This half cover closes the near side of a fire monitor's head, 400 a year, in damp halls with daylight. From the tilt axis and the seam plane, in a frame that rises 5° to the front, it screws to M5 nuts 141 mm out, 123 mm behind and 22 mm ahead, each at −16 and +32 mm height; it encloses a controller reaching 225 mm back and 138 mm up, and holds an M20 socket in its floor, 226 mm back and 105 mm out. A 120 mm neck passes the floor 114 mm behind the axis, a barrel flange 86 mm wide sweeps through the front from −68° to +78°, its leads follow through the roof to 115 mm behind the axis, and cable glands pass 165 mm above it.

A large, thin, unloaded shell at 400 a year suits vacuum forming over a single-sided mould. ASA keeps its colour in daylight. The wall is drawn 3 mm thick. Forming stretches the sheet to about 2.4 times the area of the shell's open side, so a 3 mm sheet would thin to about 1.2 mm on average; it must start at 8 mm, which leaves 3.3 mm on average and less in the corners. The sides have 1.5° of draft and the outer edges 14 mm radii, so it releases and the corners thin less; a router then cuts the openings.

The shell steps inward towards the front, 147, 108 and 66 mm deep. The slimmest step is round, 152 mm in radius about the tilt axis, so the barrel's flange keeps the same relation to the slot at every elevation.

This half of the slot is 46 mm wide, 3 mm more than half the flange. The flange covers 16° either side of the barrel's line, so the slot runs from −86° to +99°. A narrower slot, 21 mm on this half, carries on for the leads.

The roof stays at 157 mm, under the glands. Dimples 3 mm deep seat the shell on the nuts' plane and sink most of the screw heads. The neck passes through a 126 mm hole.

The part in CadQuery (millimetres):

```python
"""Near shroud. Origin on the tilt axis, in the seam plane: x forward, y up, z outward."""

import math
import cadquery as cq

SHROUD_R = 157
SHROUD_REAR = -265
SHROUD_TAPER = 1.7
SHROUD_DRAFT = 1.5
SHROUD_WALL = 3
SHROUD_STEPS = ((-86, SHROUD_R, 147), (-38, 155, 108), (0, 152, 66))  # each round: centre, radius, half its width
SHROUD_EDGE, SHROUD_CORNER, SHROUD_BLEND = 14, 22, 3
SHROUD_SCREWS, SHROUD_HOLE, DIMPLE_D, DIMPLE_DEPTH = [(u, v) for u in (-123, 22) for v in (-16, 32)], 6, 17, 3
SLOT_W, SLOT_ANGLES, NECK_HOLE_U, NECK_HOLE_D = 92, (-86, 99), -114, 126
LEAD_SLOT_W, LEAD_SLOT_END = 42, -115  # lets the sensor leads follow the barrel to the top
SOCKET_U = -226
SOCKET_Y = 105
SOCKET_HOLE = 20.5


def polar(radius, angle):
    return radius * math.cos(math.radians(angle)), radius * math.sin(math.radians(angle))


def inside_corners(solid):
    """The edges at which two faces meet in a sharp hollow."""
    faces = [(face, face.Edges()) for face in solid.Faces()]
    corners = []
    for edge in solid.Edges():
        point = edge.positionAt(0.4)
        normals = [face.normalAt(point) for face, edges in faces if any(edge.isSame(e) for e in edges)]
        if len(normals) < 2:
            continue
        first, second = normals[:2]
        if math.degrees(first.getAngle(second)) > 20 and solid.isInside(point + (first - second) * 0.3):
            corners.append(edge)
    return corners


def shroud_outline(wall):
    centre, radius, slope = SHROUD_STEPS[0][0], SHROUD_R - wall, math.tan(math.radians(SHROUD_TAPER))
    x, y = polar(radius, 90 + SHROUD_TAPER)
    rear = SHROUD_REAR + wall
    high = y - (centre + x - rear) * slope
    return (
        cq.Sketch()
        .arc((centre + x, -y), (centre + radius, 0), (centre + x, y))
        .segment((rear, high))
        .segment((rear, -high))
        .close()
        .assemble()
        .vertices("<X")
        .fillet(SHROUD_CORNER - wall)
        .reset()
    )


def shroud_form(wall=0):
    """All that the outside of a half encloses; with a wall, the room in it."""
    slope = math.tan(math.radians(SHROUD_DRAFT))
    form = (
        cq.Workplane("XY")
        .placeSketch(shroud_outline(wall))
        .extrude(SHROUD_STEPS[0][2] - wall, taper=SHROUD_DRAFT)
        .faces(">Z")
        .edges()
        .fillet(SHROUD_EDGE - wall)
    )
    for centre, radius, width in SHROUD_STEPS[1:]:
        cone = cq.Solid.makeCone(radius - wall, radius - wall - slope * (width - wall), width - wall)
        step = (
            cq.Workplane(obj=cone)
            .rotate((0, 0, 0), (0, 0, 1), 180)
            .translate((centre, 0, 0))
            .faces(">Z")
            .edges()
            .fillet(SHROUD_EDGE - wall)
        )
        form = form.union(step)
    form = form.newObject(inside_corners(form.solids().val())).fillet(SHROUD_BLEND + 0.7 * wall)

    dimple_r = DIMPLE_D / 2 + 0.65 * wall
    dimple = (
        cq.Workplane(obj=cq.Solid.makeCone(dimple_r, dimple_r + 5, 8))
        .faces("<Z")
        .edges()
        .fillet(SHROUD_BLEND / 2 + wall)
    )
    for u, v in SHROUD_SCREWS:
        form = form.cut(dimple.translate((u, v, SHROUD_STEPS[0][2] - DIMPLE_DEPTH - wall)))
    return form


def socket_seat():
    """On the outside of the floor, pointing out."""
    taper, draft = math.radians(SHROUD_TAPER), math.radians(SHROUD_DRAFT)
    out = cq.Vector(-math.sin(taper) * math.cos(draft), -math.cos(taper) * math.cos(draft), math.sin(draft))
    low = (SHROUD_R - SOCKET_Y * math.tan(draft) + (SOCKET_U - SHROUD_STEPS[0][0]) * math.sin(taper)) / math.cos(taper)
    return cq.Plane(origin=(SOCKET_U, -low, SOCKET_Y), normal=out)


def shroud_shell():
    # the barrel's slot
    slot = (
        cq.Workplane("XY")
        .polyline([(0, 0)] + [polar(2 * SHROUD_R, angle) for angle in (SLOT_ANGLES[0], -10, 45, SLOT_ANGLES[1])])
        .close()
        .extrude(SLOT_W / 2)
    )
    lead_slot = cq.Workplane("XY", origin=(LEAD_SLOT_END, SHROUD_R, 0)).box(
        -LEAD_SLOT_END, SHROUD_R / 2, LEAD_SLOT_W, centered=(False, True, True)
    )
    neck_hole = (
        cq.Workplane("XZ", origin=(NECK_HOLE_U, -SHROUD_R, 0)).circle(NECK_HOLE_D / 2).extrude(20, both=True)
    )
    screw_holes = (
        cq.Workplane("XY").pushPoints(SHROUD_SCREWS).circle(SHROUD_HOLE / 2).extrude(SHROUD_STEPS[0][2])
    )
    return (
        shroud_form()
        .cut(shroud_form(SHROUD_WALL))
        .cut(slot)
        .cut(lead_slot)
        .cut(neck_hole)
        .cut(screw_holes)
    )


socket_hole = cq.Workplane(socket_seat()).circle(SOCKET_HOLE / 2).extrude(5, both=True)

result = shroud_shell().cut(socket_hole)
```
